The dark field of an oven's control panel is a separate piece, bonded into a recess 2 mm deep, and it also carries the fixed marks against which two turning dial scales are read. From the lower dial's centre, the recess runs from 51.75 left to 6.45 right and up to 146.15; below it is open to the panel's edge at -74.35, whose right corner has a radius of 14.35. The second dial is 72 higher. Round each dial's centre an island 19.7 across stands up through the field, and each dial's skirt is 53 across. The face is wiped daily with kitchen cleaner and should match a dark glass door beside it. Plan for 200,000 a year.

Acrylic, moulded in black, gives a glossy face beside the glass without paint that could wear. The gate is at the middle of the long left edge.

The piece is 57.9 × 219.9 mm and 2 thick, flush with the panel, with 0.15 mm of play at the recess's sides and top. Its lower right corner has a radius of 13.9, to follow the panel's corner. Two 20 mm holes clear the islands; they lie so near the right edge that they break out of it as open notches.

The pointers are ellipses 2.6 wide and 7 high, centred 31 mm above each dial's centre. They begin 1 mm above the skirt, so the dial never hides them. They are sunk 0.4 mm, where wiping can't remove them. Left bare, they would be black hollows in a glossy black face, too faint to read a dial by, so they are filled with white paint. It is a paint that doesn't craze acrylic, dosed into the hollows while the piece lies flat, before bonding. It stays within the 0.4 mm and no higher than the face.

The model, in CadQuery:

```python
"""Panel inlay.

x runs from the oven's left side, y up from the table, and z from the inlay's back to its face.
The lower dial's centre is at (397, 117).
"""

import cadquery as cq

WIDTH = 440
SEAM = 343
STRIP = 36
BLACK_Z = (43, 263)
BLACK_R = 14
INLAY_T = 2
DIAL_X = 397
POWER_Z = 189
TIMER_Z = 117
DIAL_D = 53

DIALS = [(DIAL_X, POWER_Z), (DIAL_X, TIMER_Z)]
INLAY_X = SEAM + 2.4

inlay = (
    cq.Workplane("XY", origin=(INLAY_X, BLACK_Z[0] + 0.1, 0))
    .box(
        WIDTH - STRIP - 0.7 - INLAY_X,
        BLACK_Z[1] - BLACK_Z[0] - 0.1,
        INLAY_T,
        centered=False,
    )
    .edges("|Z and >X and <Y")
    .fillet(BLACK_R - 0.1)
)

dial_cuts = cq.Workplane("XY").pushPoints(DIALS).circle(10).extrude(INLAY_T)

# the pointers, hollows to be filled with white paint
pointers = (
    cq.Workplane("XY", origin=(0, 0, INLAY_T))
    .pushPoints([(x, z + DIAL_D / 2 + 4.5) for x, z in DIALS])
    .ellipse(1.3, 3.5)
    .extrude(-0.4)
)

result = inlay.cut(dial_cuts).cut(pointers)
```
